- Clamps the outer ring of a wrist joint's bearing in its housing and carries the joint's shaft seal. Three joints per robot: 900 a year.
- Datum: the bearing's outer face. Distances run outward.
- Outer ring: 166 mm outside, 159 mm inside.
- The housing's mouth is at 7 mm, with an M172 x 1 inside thread for the 5.4 mm nearest the mouth. The housing is 180 mm across or slightly more. Behind the thread its bore steps in to the bearing's 166 mm; the step is at 0 mm, level with a bearing of nominal width.
- Seal: 155 × 161 × 5 mm, pressed in. It runs on a 155 mm sleeve that turns at up to 90 rpm.
- The next body turns past at 10.3 mm. At one joint it stands further off, and a rubber lip 172 mm across rubs on this part's outer face.
- A 15 kg tool sits up to 0.4 m away. With the wrist's weight and hard braking, allow 150 N m of tilting.
- Overspray and thinner outside, grease inside.

One turned ring can do both jobs, as thread and seal seat are concentric when cut together. Tilting of 150 N m puts only 150,000 / (π × 83²) = 6.9 N/mm on the ring's edge, so aluminium is strong enough and keeps the wrist light.

The nose presses on the bearing between 161 and 165 mm. Beyond that its face stands back to 0.4 mm, clear of the housing's step, and the rim's underside sits at 7.4 mm, clear of the mouth. A bearing ring of this size may be up to 0.25 mm narrower than its nominal width: a nose that ran flat to 172 mm would then land on the step 0.25 mm before it reached the bearing, and a rim only 0.1 mm over the mouth would land 0.15 mm too soon. Both gaps are 0.4 mm, which covers the narrowest ring and 0.15 mm of error in the housing's depth. The thread loses no hold, since the housing's begins at 1.6 mm. The M172 x 1 thread is 5.4 mm long, with a relief behind it.

The 161 mm bore ends at 8 mm in a lip, against which the seal is pressed from the bearing's side. The lip clears the turning sleeve by 0.4 mm. The rim is 180 mm across and ends at 10 mm, which leaves a seam of at least 0.3 mm. Four notches, 3 mm deep so that they end outside the rubber lip, take a thin hook spanner.

CAD program (FreeCAD, mm):

```python
"""Ring nut. Set with thread locker, it clamps a main bearing's outer ring, which lies at z = 0; it carries the seal."""

import FreeCAD as App
import Part
from FreeCAD import Vector

WRIST_R = 90
NUT_THREAD = 172
NUT_LEN = 7
NUT_RELIEF = 1.6
NUT_RIM = 3
NOSE_R, NUT_GAP = 82.5, 0.4      # the nose enters the housing's bore; over the housing's step and mouth a gap stays open, so that a narrow bearing is clamped too
COLLAR_R = 77.5
SHOULDER_R = 80.5
LIP_SEAL = (3, 5)
NUT_SEAL_Z = 3
NOTCH_START = 60


def pitch_circle(shape, count, start=0):
    return [shape.rotated(Vector(0, 0, 0), Vector(0, 0, 1), start + 360 * k / count) for k in range(count)]


r, top, end = COLLAR_R + 0.4, NUT_LEN + NUT_RIM, NUT_LEN + NUT_GAP - NUT_RELIEF
thread_r = NUT_THREAD / 2
seal_top = NUT_SEAL_Z + LIP_SEAL[1]

profile = [
    (SHOULDER_R, 0.3), (SHOULDER_R + 0.3, 0),
    (NOSE_R, 0), (NOSE_R, NUT_GAP),
    (thread_r - 0.7, NUT_GAP), (thread_r, NUT_GAP + 0.7),
    (thread_r, end), (thread_r - 0.8, end),
    (thread_r - 0.8, NUT_LEN + NUT_GAP), (WRIST_R, NUT_LEN + NUT_GAP),
    (WRIST_R, top - 0.5), (WRIST_R - 0.5, top),
    (r + 0.3, top), (r, top - 0.3),
    (r, seal_top), (SHOULDER_R, seal_top),
]
points = [Vector(x, 0, z) for x, z in profile]
face = Part.Face(Part.makePolygon(points + points[:1]))
# the revolution starts in a notch, which removes the seam from the rim
face.rotate(Vector(0, 0, 0), Vector(0, 0, 1), NOTCH_START)
nut = face.revolve(Vector(0, 0, 0), Vector(0, 0, 1), 360)

# for a thin hook spanner
notch = Part.makeCylinder(3, top - NUT_LEN, Vector(WRIST_R, 0, NUT_LEN))
nut = nut.cut(pitch_circle(notch, 4, start=NOTCH_START))

result = nut
Part.show(result)
```
